In each pole of a 2000 A circuit breaker, eight sprung fingers share the current between a fixed contact and flexible braids. They and an arcing finger stand 6.3 mm apart on one 10 mm pin. From the pin's axis, y runs rearward and z up, in mm.

- Contact tip, 8 high and 2.5 thick, brazed on at z 29. It meets the fixed contact at y 9.5.
- Spring, 5.8 across, pushing rearward with 50 N at y -7, z 29.
- Five braids, 5.7 across and 50 A each, welded on from below at y -6.5 to 29.5, 9 apart. The first is at z -27.5; the line rises 8° to the rear.
- Once the contacts part, the finger may rock 6.5° to a ledge at y -12.9, z -27.5 to -21.5.

A fault drives 15 kA peak through each finger, and an arc on the tip must run upward. Keep to 3.5 A/mm². Yearly need: 480,000.

At 480,000 a year a flat profile blanked from copper strip is the obvious form. Strip 6 mm thick leaves 0.3 between neighbours on the 6.3 pitch.

The shank is 14 deep, so 250 A / (6 x 14) mm² = 3.0 A/mm². A straight shank would keep only 3.9 mm of copper beside the 10.1 pivot hole, and over 10 A/mm². The eye therefore swells to leave about 7 mm on each side.

Repulsion at the tip is about 10⁻⁷ x 15,000² x 3.3 = 74 N, more than the spring's 50. The current makes up the difference: its magnetic force on foot and braids turns the finger about the pin and presses the tip on, by an estimated 120 N.

The foot thins from 10 mm to 4 toward its end, as fewer braids feed it: 150 A on 60 mm², then 50 A on 24. Its sole slopes 8° to suit the braids, and its front end is the heel that lands on the ledge.

Above the tip the face slopes back 3 mm over 10, as a horn for the arc.

CAD program (build123d, mm):

```python
"""Contact finger. Its outline is drawn in (y, z) from the breaker's front face and underside; the solid then has the pin's axis at its origin, x rearward and y up."""

from math import atan2, cos, degrees, dist, radians, sin, tan
from build123d import *

def polar(centre, radius, angle):
    return centre[0] + radius * cos(radians(angle)), centre[1] + radius * sin(radians(angle))


def bearing(a, b):
    return degrees(atan2(b[1] - a[1], b[0] - a[0]))


def swung(point, centre, angle):
    return polar(centre, dist(centre, point), bearing(centre, point) + angle)


UPPER_Z = 169
OVER = 0.1  # an eye that a pressed pin passes through is so much over its size
CONTACT_Y = 122
TIP_T = 2.5
FINGER_PIVOT = (112.5, 140)
POLE_PIN_D = 10
FINGER_T = 6
FINGER_DEEP = 14
FINGER_TAIL = 112
FINGER_HORN = 16
FINGER_BACK = CONTACT_Y - TIP_T - FINGER_DEEP
BRAID_LONGS = (46.5, 47.5, 49.5, 51.5, 54)  # free, from the front row to the rear: each still bows at its widest span
BRAID_ROWS = [(106.5 + 8 * k, 106 + 9 * k) for k in range(len(BRAID_LONGS))]  # y of the welds on the terminal and on the finger: fanned, the bows nest over the whole travel
FINGER_SOLE = BRAID_ROWS[0][1] - 3.5, BRAID_ROWS[-1][1] + 4.5
SOLE_RISE, FINGER_TOE, FINGER_INSTEP = 8, 4, 10  # degrees: the rear braids flex most, and so are the longest; heights of the foot over the last one, and where it carries three
WIPE = 6.5
CAGE_LEDGE = swung((FINGER_SOLE[0] + 2, FINGER_TAIL + 2), FINGER_PIVOT, -WIPE)[0] - 2


def profile(*corners):
    """A polygon through (u, v) or, with a rounded corner, (u, v, radius)."""
    points = [c[:2] for c in corners]
    turn = sum(a[0] * b[1] - a[1] * b[0] for a, b in zip(points, points[1:] + points[:1]))
    with BuildSketch() as sketch:
        Polygon(*(points if turn > 0 else points[::-1]), align=None)
        for u, v, radius in (c for c in corners if len(c) == 3):
            fillet(sketch.vertices().sort_by_distance((u, v, 0))[0], radius)
    return sketch.sketch


def discs(diameter, *centres):
    with BuildSketch() as sketch:
        with Locations(*centres):
            Circle(diameter / 2)
    return sketch.sketch


def blank(origin, outline, *holes):
    """The sketch of a flat piece, drawn in the side view and brought to its own pivot."""
    with BuildSketch() as sketch:
        with Locations((-origin[0], -origin[1])):
            add(outline)
            for hole in holes:
                add(hole, mode=Mode.SUBTRACT)
    return sketch.sketch


def sole_z(y):
    """The height of the fingers' soles at y."""
    return FINGER_TAIL + (y - FINGER_SOLE[0]) * tan(radians(SOLE_RISE))


tip_z = UPPER_Z
wipe = WIPE

back, face, top, toe = FINGER_BACK, FINGER_BACK + FINGER_DEEP, tip_z + FINGER_HORN, FINGER_SOLE[1]
y, z = FINGER_PIVOT
heel = swung((CAGE_LEDGE + 2, swung((FINGER_SOLE[0] + 2, FINGER_TAIL + 2), FINGER_PIVOT, -wipe)[1]), FINGER_PIVOT, wipe)[0] - 2
outline = profile((heel, sole_z(heel), 2), (toe, sole_z(toe), 1.5), (toe, sole_z(toe) + FINGER_TOE, 2), (face, sole_z(face) + FINGER_INSTEP, 4), (y + 13, z, 10), (face, z + 13, 4), (face, tip_z + 6, 3),
                  (face - 3, top, 2), (back + 4, top, 2), (back, tip_z + 5, 5), (back, z + 13, 4), (y - 13, z, 10), (back, z - 14, 4), (heel, FINGER_TAIL + 6, 3))
with BuildPart() as part:
    extrude(blank(FINGER_PIVOT, outline, discs(POLE_PIN_D + OVER, FINGER_PIVOT)), FINGER_T / 2, both=True)

result = part.part
```
